- Lower half of a toy plane's gearbox, with its wings. A child closes it by hand, at about 60 N.
- Datum: shaft axis at the nose face; the seam lies in the axis.
- Upper half: 34.2 mm long, 20 wide; holes for 1.5 mm pins, 2.6 deep, at 8.6 mm aft (7.2 each side) and 31 aft (3.7 each side).
- Shaft: 1.2 mm, 3,870 rpm; the front of its 2 mm shoulder, at 6.1 aft, takes the propeller's pull. A 3.4 mm hub enters the nose by 0.9.
- Wheel: 9.9 mm across, 7.3 to 8.8 aft.
- Motor: 6 x 12 mm, 11 to 23 aft, axis 6.15 up; it mustn't tip out in a fall.
- Springs: 4.2 mm, 6.4 each side, 20.1 to 28.6 aft; wires enter at 24.2 to 26.6.
- From below: a 3 x 4 mm peg at 20.1 aft, pushed with 40 N, and a mast through 5.6 x 5.8 mm, centred at 11.3.
- Show the wires' polarity.
- 500,000 yearly.

Nearly every neighbour lies on the seam, so this half is an open shell that closes over them from below. It is moulded in ABS with 1.1 mm walls.

The shaft runs in open 1.3 mm seats behind the nose and in the tail wall. The front post ends at 5.9 mm, 0.2 mm ahead of the shoulder, and takes the pull. Bushes would add cost for a load of a few grams.

Two saddles, 1 mm thick, rise under the motor at 15.3 and 20.7 mm and shut it in with 0.05 mm of play. A 1.8 mm slot in each lets the shaft pass.

Four pins of 1.5 x 2.4 mm close the seam. The belly socket has three tight flats, which crush slightly and spare the boss from splitting. The wings span 46 mm; a 1 mm skin with a rim and ribs saves plastic. Their round badges carry the plus and minus signs.

The part in CadQuery (millimetres):

```python
"""Winged half."""

import math
import cadquery as cq

WALL, RIB_T = 1.1, 1
DRAFT = 0.7
CRUSH, HOLE_PLAY = 0.08, 0.14  # a push fit has three flats that are tight on the pin, and three that are clear
SIGN_L, SIGN_W, SIGN_H = 2.8, 0.6, 0.15  # the polarity signs that the wires are connected by; plus is on +x
PEG_D = 3
STRUT_PEG_L = 4
BODY_ROWS = [(0, 5.4, 5.6, 4.4), (3, 7.6, 8.2, 5.5), (7, 9.3, 10.5, 6.5), (12, 10, 11.5, 7.1), (17, 9.7, 11.6, 7.3),
             (22, 8.7, 11, 7), (26.5, 7.5, 9.4, 6), (30.5, 6, 7.3, 4.8), (34.2, 3.8, 4.6, 3.2)]
BODY_L, BELLY_FULLNESS = BODY_ROWS[-1][0], (0.66, 0.55)
BODY_TOP, BODY_SIDE = 12, 12  # clear of the back, the belly and the flanks
POD_X, POD_R, POD_Y, POD_BORE = 6.4, 3.3, (14, 30.5), 4.5  # the pods that hold the springs
FLANK_SLOT_X, FLANK_SLOT_Y = 4.8, (24.2, 26.6)
WING_SPAN, WING_Y, WING_T, WING_TIP_R = 46, (10.5, 22.8), 2, 4.8
WING_MID, WING_CHORD = sum(WING_Y) / 2, WING_Y[1] - WING_Y[0]
WING_TOP, WING_RIM, WING_SKIN, WING_RIBS_X = -0.3, 1.5, 1, (12.4, 14.9)
WING_PEG_X, WING_PEG_D, WING_PEG_Z = 18.6, 5, -5.2
ROUNDEL_X, ROUNDEL_Y, ROUNDEL_D = 13.5, 18.5, 4.4
SOCKET_Y, SOCKET_D, SOCKET_Z = 20.1, 5.6, -7.7
SOCKET_TOP = SOCKET_Z + STRUT_PEG_L + 0.3 + WALL
HATCH_W, HATCH_Y = 5.8, (8.3, 14.3)  # takes the mast from below
BODY_PINS = [(7.2, 8.6), (3.7, 31)]
PIN_D = 1.5
PIN_L = 2.4
SADDLES_Y, SADDLE_W, SADDLE_TOP, SADDLE_PLAY, SADDLE_SLOT = (15.3, 20.7), 4.2, 3.7, 0.05, 1.8  # under the motor, on each side of its middle
MOTOR_D = 6
MODULE = 0.3
PINION_TEETH = 10
GEAR_TEETH = 31
CENTRES = MODULE * (PINION_TEETH + GEAR_TEETH) / 2
SHAFT_D = 1.2
SEAT_D = SHAFT_D + 0.1
SEAT_END = 5.9
NOSE_HOLE_D = 4
SPRING_WIRE = 0.5
SPRING_TURNS = 17
SPRING_PITCH = SPRING_WIRE  # coil on coil, with 1.3 N of initial tension: a bared end of 0.4 is pinched with 6 N
SPRING_BEND_R = 0.75
SPRING_Y = 20.1
SPRING_ROOM = 0.7  # beyond a spring's end, for its coils to open
SPRING_L = SPRING_PITCH * SPRING_TURNS
POD_BORE_Y = (SPRING_Y - SPRING_BEND_R - 0.1, SPRING_Y + SPRING_L + SPRING_ROOM)
BOTH = (-1, 1)


def tan(degrees):
    return math.tan(math.radians(degrees))


def block(xs, ys, tip, root, draft=DRAFT):
    """A rib, or the steel of a slot: xs by ys at the height tip, growing by the draft toward root."""
    w, l = abs(xs[1] - xs[0]), abs(ys[1] - ys[0])
    grow = 2 * abs(root - tip) * tan(draft)
    return (
        cq.Workplane("XY", origin=(sum(xs) / 2, sum(ys) / 2, tip))
        .rect(w, l)
        .workplane(offset=root - tip)
        .rect(w + grow, l + grow)
        .loft(ruled=True)
    )


def boss(x, y, d, tip, root):
    """A round boss, d across at the height tip, growing by the draft toward root."""
    height = abs(root - tip)
    return cq.Workplane(obj=cq.Solid.makeCone(
        d / 2, d / 2 + height * tan(DRAFT), height, cq.Vector(x, y, tip), cq.Vector(0, 0, root - tip)))


def pin(x, y, d, root, tip, lead=0.3):
    """An upright push-fit pin with a lead-in."""
    return (
        cq.Workplane("XY", origin=(x, y, root))
        .circle(d / 2)
        .extrude(tip - root)
        .faces(">Z").edges()
        .chamfer(lead)
    )


def pin_hole(x, y, d, mouth, floor, lead=0.2, tight=CRUSH, play=HOLE_PLAY):
    """The steel of an upright, six-sided hole that grips a pin of diameter d."""
    r = (d - tight) / 2
    entry = cq.Workplane("XY", origin=(x, y, mouth))
    # the flats give like crush ribs, so the boss doesn't crack
    grip = entry.polygon(3, 2 * (d - tight)).extrude(floor - mouth)
    clear = entry.transformed(rotate=(0, 0, 180)).polygon(3, 2 * (d + play)).extrude(floor - mouth)
    lead_in = cq.Solid.makeCone(r * 1.16 + lead, r * 0.9, lead + r * 0.26, cq.Vector(x, y, mouth), cq.Vector(0, 0, 1))
    return grip.intersect(clear).union(cq.Workplane(obj=lead_in))


def rod_y(x, z, d, ys):
    """A cylinder that lies fore and aft."""
    plane = cq.Plane(origin=(x, ys[0], z), xDir=(0, 0, -1), normal=(0, 1, 0))
    return cq.Workplane(plane).circle(d / 2).extrude(ys[1] - ys[0])


def polarity_signs(x, y):
    """A plus at (x, y) and a minus at (-x, y), sunk into the wing's top."""
    return (
        cq.Workplane("XY", origin=(0, 0, WING_TOP))
        .pushPoints([(x, y), (-x, y)])
        .rect(SIGN_L, SIGN_W)
        .extrude(-SIGN_H)
        .union(cq.Workplane("XY", origin=(x, y, WING_TOP)).rect(SIGN_W, SIGN_L).extrude(-SIGN_H))
    )


def half_body(under=0):
    """The fuselage below the seam, `under` mm below its outer face."""
    sections, (rise, shoulder) = [], BELLY_FULLNESS
    for k, (y, half, _, belly) in enumerate(BODY_ROWS):
        a, b = BODY_ROWS[max(k - 1, 0)], BODY_ROWS[min(k + 1, len(BODY_ROWS) - 1)]
        inset = [under * math.hypot(1, (b[i] - a[i]) / (b[0] - a[0])) for i in (1, 3)]
        w, h = half - inset[0], inset[1] - belly
        poles = [(w, 0), (0.98 * w, rise * h), (shoulder * w, (1.6 - rise / 2) * h)]  # these crown at h
        poles += [(-x, z) for x, z in poles[::-1]]
        sections.append(cq.Workplane("XZ", origin=(0, y, 0)).bezier(poles).close().val())
    end = under + 0.01 + BODY_TOP * tan(DRAFT)  # nose and tail lean in by the draft
    return cq.Workplane(obj=cq.Solid.makeLoft(sections)).intersect(
        block((-WING_SPAN, WING_SPAN), (end, BODY_L - end), -BODY_TOP, 1))


def half_space(side):
    return block((-40, 40), (-20, 60), 0, side * 20, draft=0)


def pods():
    return (
        rod_y(-POD_X, 0, 2 * POD_R, POD_Y)
        .union(rod_y(POD_X, 0, 2 * POD_R, POD_Y))
        .faces(">Y").edges()
        .fillet(1.4)
        .intersect(half_space(-1))
    )


def flank_slots():
    """The wires are pushed between the springs' coils through these."""
    return [block((s * FLANK_SLOT_X, s * BODY_SIDE), FLANK_SLOT_Y, 0, -BODY_TOP) for s in BOTH]


def wings():
    wing = (
        cq.Workplane("XY", origin=(0, WING_MID, WING_TOP))
        .rect(WING_SPAN, WING_CHORD)
        .extrude(-WING_T)
        .edges("|Z").fillet(WING_TIP_R)
        .faces(">Z").edges().fillet(0.7)
        .faces("<Z").edges().fillet(0.5)
    )
    underside = cq.Workplane("XY", origin=(0, WING_MID, WING_TOP - WING_SKIN))
    ribs = (
        underside
        .pushPoints([(s * x, 0) for s in BOTH for x in WING_RIBS_X])
        .rect(0.9, WING_CHORD)
        .extrude(-WING_T)
    )
    pocket = (
        underside
        .rect(WING_SPAN - 2 * WING_RIM, WING_CHORD - 2 * WING_RIM)
        .extrude(-WING_T)
        .edges("|Z").fillet(WING_TIP_R - WING_RIM)
        .cut(ribs)
    )
    wing = wing.cut(pocket)
    for s in BOTH:
        wing = wing.union(boss(s * WING_PEG_X, WING_MID, WING_PEG_D, WING_PEG_Z, WING_TOP - WING_SKIN))
    wing = wing.faces("<Z").edges().fillet(0.5)
    for s in BOTH:
        wing = wing.cut(boss(s * WING_PEG_X, WING_MID, PEG_D, WING_TOP - WING_SKIN - 0.2, WING_PEG_Z))
    roundels = (
        cq.Workplane("XY", origin=(0, 0, WING_TOP))
        .pushPoints([(s * ROUNDEL_X, ROUNDEL_Y) for s in BOTH])
        .circle(ROUNDEL_D / 2)
        .extrude(-SIGN_H)
        .cut(polarity_signs(ROUNDEL_X, ROUNDEL_Y))
    )
    return wing.cut(roundels)


def winged_half_skin():
    return half_body().union(pods()).union(wings()).union(boss(0, SOCKET_Y, SOCKET_D, SOCKET_Z, -5))


def saddles():
    """Two ribs that straddle the shaft and shut the motor into its cradle in the upper half."""
    front, rear = [
        block((-SADDLE_W / 2, SADDLE_W / 2), (y - RIB_T / 2, y + RIB_T / 2), SADDLE_TOP, root, draft=0.5)
        for y, root in zip(SADDLES_Y, (-BODY_TOP, SOCKET_TOP - WALL / 2))
    ]
    return (
        front.union(rear)
        .cut(rod_y(0, CENTRES, MOTOR_D + 2 * SADDLE_PLAY, (0, BODY_L)))
        .cut(block((-SADDLE_SLOT / 2, SADDLE_SLOT / 2), (0, BODY_L), -SHAFT_D, CENTRES))
    )


def winged_half_room():
    """The room in the housing half, less its ribs."""
    root, boss_d = -BODY_TOP, PIN_D + 0.6
    ribs = [block((-2, 2), (0, WALL + 1.2), 0, root), block((-0.5, 0.5), (0, SEAT_END), -1.5, root),
            block((-2, 2), (SEAT_END - 1, SEAT_END), 0, root), boss(0, SOCKET_Y, PEG_D + 2 * WALL, SOCKET_TOP, root), saddles()]
    for s in BOTH:
        ribs.append(block((s * (POD_X - POD_BORE / 2 - 1), s * BODY_SIDE), (FLANK_SLOT_Y[1], BODY_L), 0, root))
        x, y = BODY_PINS[0]
        ribs.append(boss(s * x, y, boss_d, 0, root))
        ribs.append(block((s * x, s * BODY_SIDE), (y - boss_d * 0.4, y + boss_d * 0.4), 0, root))
        x, y = BODY_PINS[1]
        ribs.append(boss(s * x, y, boss_d, 0, root))
    room = half_body(WALL)
    for rib in ribs:
        room = room.cut(rib)
    for s in BOTH:
        room = room.union(rod_y(s * POD_X, 0, POD_BORE, POD_BORE_Y))
    return room.union(rod_y(0, 0, SEAT_D, (0, BODY_L))).union(rod_y(0, 0, NOSE_HOLE_D, (0, WALL)))


def winged_half_windows():
    hatch = cq.Sketch().rect(HATCH_W, HATCH_Y[1] - HATCH_Y[0]).vertices().fillet(0.8)
    return [
        cq.Workplane("XY", origin=(0, sum(HATCH_Y) / 2, -BODY_TOP))
        .placeSketch(hatch)
        .extrude(BODY_TOP * 2 / 3, taper=DRAFT),
        pin_hole(0, SOCKET_Y, PEG_D, SOCKET_Z, SOCKET_Z + STRUT_PEG_L + 0.3, lead=0.3),
        *flank_slots(),
    ]


def body_pins():
    """What stands above the seam: the four pins and the saddles' prongs."""
    return [pin(s * x, y, PIN_D, 0, PIN_L) for s in BOTH for x, y in BODY_PINS] + [saddles().intersect(half_space(1))]


half = winged_half_skin().cut(winged_half_room())
for window in winged_half_windows():
    half = half.cut(window)
for upright in body_pins():
    half = half.union(upright)

result = half
```
